In the middle of a small robot cart, the inner ends of two 20 mm wheel axles need a common support. Two flange bearings, one for each axle, sit back to back on it, each with two M10 bolts 90 mm apart on a level line through the axle and a 12 mm thick flange. The support is welded between two cross tubes, each 40 mm high, whose facing sides stand 65 mm before and behind the axle line and whose tops lie 31 mm above it. The axle ends stop 3.5 mm either side of the cart's middle, and the bearings' inner rings are 28.2 mm across. The overhung wheels press the inner bearings down with about 1.5 kN together on a bump. Ten are needed a year.

The bearings need one flat plate between the tubes, so this is a laser-cut blank of 3 mm S235, 130 mm long to fill the gap and ready to weld. It is 62 mm high, centred on the axle, which brings its top level with the tubes.

A 36 mm hole clears the axle ends and the 28.2 mm inner rings. Two 11 mm holes, 90 mm apart, let one pair of M10 bolts pass through both bearings and the plate, a grip of 12 + 3 + 12 = 27 mm.

The load lies in the plate's own plane, where it is stiff. Taken as a simple beam, 1.5 kN x 130/4 = 49 N m acts on about 1550 mm³ beside the hole, or 32 MPa. A thicker plate would gain nothing.

The model, in build123d:

```python
"""Bearing web."""

from functools import cache
from build123d import *

CLEAR = {2: 2.4, 2.5: 2.9, 3: 3.4, 4: 4.5, 5: 5.5, 6: 6.6, 8: 9, 10: 11}
CAGE_Z = 171
TUBE = 20
PLATE_T = 3
BASE_CROSS_Y = (145, 295)
TYRE_D = 280
AXLE_Z = TYRE_D / 2
AXLE_D = 20
UNIT_BOLTS = 90
WAY = {"+X": (1, 0, 0), "-X": (-1, 0, 0), "+Y": (0, 1, 0), "-Y": (0, -1, 0), "+Z": (0, 0, 1), "-Z": (0, 0, -1)}
CUT = Mode.SUBTRACT
DOWNWARD = (Align.CENTER, Align.CENTER, Align.MAX)


def both(half):
    return (-half, half)


def rectangle(us, vs):
    return [(us[0], vs[0]), (us[1], vs[0]), (us[1], vs[1]), (us[0], vs[1])]


def on(way, level, points=((0, 0),)):
    """Places on a face that looks that way; a point is the other two coordinates, in x, y, z order."""
    k = "XYZ".index(way[1])
    return [Location(Plane((*p[:k], level, *p[k:]), z_dir=WAY[way])) for p in points]


def across(axis, level):
    """The sketch plane square to an axis."""
    return {"X": Plane.YZ.offset(level), "Y": Plane.XZ.offset(-level), "Z": Plane.XY.offset(level)}[axis]


def prism(axis, span, points, radius=0, mode=Mode.ADD):
    with BuildSketch(across(axis, span[0])) as outline:
        Polygon(*points, align=None)
        if radius:
            fillet(outline.vertices(), radius)
    extrude(outline.sketch, amount=span[1] - span[0], dir=WAY["+" + axis], mode=mode)


def slab(axis, span, us, vs, radius=0, mode=Mode.ADD):
    prism(axis, span, rectangle(us, vs), radius, mode)


def drill(places, d, depth):
    with Locations(*places):
        Cylinder(d / 2, depth, align=DOWNWARD, mode=CUT)


UNIT_HOLES = [(x, 0) for x in both(UNIT_BOLTS / 2)]


@cache
def make_bearing_web():
    half = (BASE_CROSS_Y[1] - BASE_CROSS_Y[0] - TUBE) / 2
    with BuildPart() as piece:
        slab("Z", both(PLATE_T / 2), both(half), both(CAGE_Z - AXLE_Z), 2)
        drill(on("+Z", PLATE_T / 2), AXLE_D + 16, PLATE_T)
        drill(on("+Z", PLATE_T / 2, UNIT_HOLES), CLEAR[10], PLATE_T)
    return piece.part


result = make_bearing_web()
```
